Six springs level the heater of a press, and one piece must spread the plunger's push over them. Datum: the plane on which the springs' upper ends bear.

- Plunger: a 15.9 mm shoulder faces down at +15, with an M10 stud below it. An 18 mm sleeve clamps from underneath.
- Springs, 16 mm outside: on a 53 mm radius, every 60° starting at 30° from the x axis. Each pushes up with about 100 N at most; beyond that the stud takes the load.
- Guide screws, 10 mm with 14.5 mm heads, stand inside the springs and slide through as the heater tilts a few degrees. Their heads hang the heater.
- Two M5 screws stand below at x = ±30, y = 0, and a screwdriver must reach them from above.

The plunger's guide ends 5.5 mm above the shoulder. 4,000 a year.

The shoulder sits 15 mm above the springs, so the piece is a dome: 3 mm S355 sheet, pressed 12 mm deep. The shape bridges that height without a spacer on top and is far stiffer than a flat disc.

The crown is flat where shoulder and sleeve clamp it, with a 10.5 mm hole for the stud. The dome runs out to a flat rim just inside the springs, so each spring stands square.

Between the springs the rim does nothing, and it is trimmed back to six lobes. Each lobe has a 13 mm radius, centred 0.5 mm inward of its guide hole, so the rim reaches at least 4.5 mm past the spring.

The guide holes are 10.8 mm. The 0.8 mm of play lets the heater tilt without jamming, and the 14.5 mm heads still cannot pass. Two 11 mm holes at x = ±30, square to the slope, admit the screwdriver.

The holes are pierced after forming, so they stay round and in place. The finish is powder coat.

CAD program (CadQuery, mm):

```python
"""Spider."""

from math import atan2, cos, hypot, radians, sin
import cadquery as cq

SPIDER_T, DOME_H, DOME_R, LOBE_TIP, LOBE_ROOT, GUIDE_R, ATTACH_X = 3, 12, 42.5, 72.5, 50, 53, 30
GUIDE_HOLE = 10.8
ACCESS_D = 11
GUIDES = [(GUIDE_R * cos(radians(a)), GUIDE_R * sin(radians(a))) for a in range(30, 390, 60)]
ATTACH = [(-ATTACH_X, 0), (ATTACH_X, 0)]


def bend_arcs(points, r, d):
    """Start, middle and end of each bend of radius r in the line through points, moved d to its left."""
    arcs = []
    for (x0, y0), (x1, y1), (x2, y2) in zip(points, points[1:], points[2:]):
        a0, a1 = atan2(y1 - y0, x1 - x0), atan2(y2 - y1, x2 - x1)
        mid = (a0 + a1) / 2
        side = r if a1 > a0 else -r
        to_centre = side / cos((a1 - a0) / 2)
        cx, cy = x1 - to_centre * sin(mid), y1 + to_centre * cos(mid)
        arcs.append([(cx - (d - side) * sin(a), cy + (d - side) * cos(a)) for a in (a0, mid, a1)])
    return arcs


def spider_section(r):
    """The section of the dome, a bent strip from its axis out to radius r."""
    z = SPIDER_T / 2
    points = [(0, z + DOME_H), (13, z + DOME_H), (30, z + DOME_H - 5.5), (DOME_R, z), (r, z)]
    bend_r = 8 + SPIDER_T / 2
    section = cq.Workplane("XZ").moveTo(0, DOME_H)
    for start, mid, end in bend_arcs(points, bend_r, -SPIDER_T / 2):
        section = section.lineTo(*start).threePointArc(mid, end)
    section = section.lineTo(r, 0).lineTo(r, SPIDER_T)
    for start, mid, end in reversed(bend_arcs(points, bend_r, SPIDER_T / 2)):
        section = section.lineTo(*end).threePointArc(mid, start)
    return section.lineTo(0, DOME_H + SPIDER_T).close()


def spider_outline(height):
    radii = [LOBE_ROOT if k % 2 == 0 else LOBE_TIP for k in range(12)]
    return (
        cq.Workplane("XY")
        .polyline([(r * cos(radians(30 * k)), r * sin(radians(30 * k))) for k, r in enumerate(radii)])
        .close()
        .extrude(height)
        .edges("|Z")
        .filter(lambda e: hypot(e.Center().x, e.Center().y) > LOBE_TIP - 1)
        .fillet(13)
        .edges("|Z")
        .filter(lambda e: hypot(e.Center().x, e.Center().y) < LOBE_ROOT + 0.1)
        .fillet(45)
    )


spider = (
    spider_section(LOBE_TIP)
    .revolve(360, (0, 0, 0), (0, 1, 0))
    .intersect(spider_outline(20))
    .faces(">Z")
    .workplane(origin=(0, 0, 0))
    .hole(2 * 5.25)
    .pushPoints(GUIDES)
    .hole(GUIDE_HOLE)
)

# for a screwdriver, square to the dome
for x, _ in ATTACH:
    access = (
        cq.Workplane("XY")
        .cylinder(8, ACCESS_D / 2)
        .rotate((0, 0, 0), (0, 1, 0), 22 * x / ATTACH_X)
        .translate((x, 0, DOME_H - 4.5))
    )
    spider = spider.cut(access)

result = spider
```
